- Holds the outer ring of a servo motor's locating bearing in its aluminium shield, against thrust and creep.
- Datum: the bearing's rear face, on the shaft axis.
- Bearing: 80 mm outside, corner radius 1.1 mm; its outer ring's face reaches in to 67.4 mm.
- The shield's hub ends 0.2 mm short of that face. It has four M4 threads at a radius of 45.5 mm, at 45°, 135°, 225° and 315°.
- The part lies in a housing bore of 120 mm. Coil ends begin 7.8 mm behind the datum.
- A shaft collar of 48 mm turns in the middle.
- Thrust: 250 N rearward, 105 °C.
- 10,000 a year.

A flat ring does this job, so it is pierced and blanked from 3 mm S235, tumbled to take off the burrs and zinc plated.

The bearing stands 0.2 mm proud of the hub. The screws pull the plate down over that step, and it acts as a stiff spring with a clamping force of about 4 kN. That is far above the 250 N of thrust and also keeps the ring from creeping in the warm aluminium.

The bore is 73 mm, so the plate bears only on the outer ring, between 73 and 77.8 mm. Over that 570 mm² the clamp gives 7 MPa. The collar passes with 12.5 mm a side.

At 105 mm outside, the plate leaves 4.75 mm of metal beyond each 4.5 mm screw hole and 7.5 mm to the housing. With M4 cap heads on top it stands 7 mm high, just short of the coil ends.

The part in FreeCAD (millimetres):

```python
"""Bearing retainer. Four screws draw it onto the locating bearing's outer ring with about 4 kN."""

import FreeCAD as App
import Part
from FreeCAD import Vector
import math

CLEARANCE = {3: 3.4, 4: 4.5, 5: 5.5}
RETAINER_D = 105
RETAINER_T = 3
RETAINER_SCREW_R = 45.5
RETAINER_SCREWS = [(RETAINER_SCREW_R, 45 + 90 * k) for k in range(4)]  # radius and angle: the heads lie between the coils
FRONT_SHOULDER_D = 73


def polar(radius, degrees):
    return radius * math.cos(math.radians(degrees)), radius * math.sin(math.radians(degrees))


retainer = Part.makeCylinder(RETAINER_D / 2, RETAINER_T)
holes = [Part.makeCylinder(FRONT_SHOULDER_D / 2, RETAINER_T + 2, Vector(0, 0, -1))]
for at in RETAINER_SCREWS:
    x, y = polar(*at)
    holes.append(Part.makeCylinder(CLEARANCE[4] / 2, RETAINER_T + 2, Vector(x, y, -1)))
retainer = retainer.cut(holes)

result = retainer
Part.show(result)
```
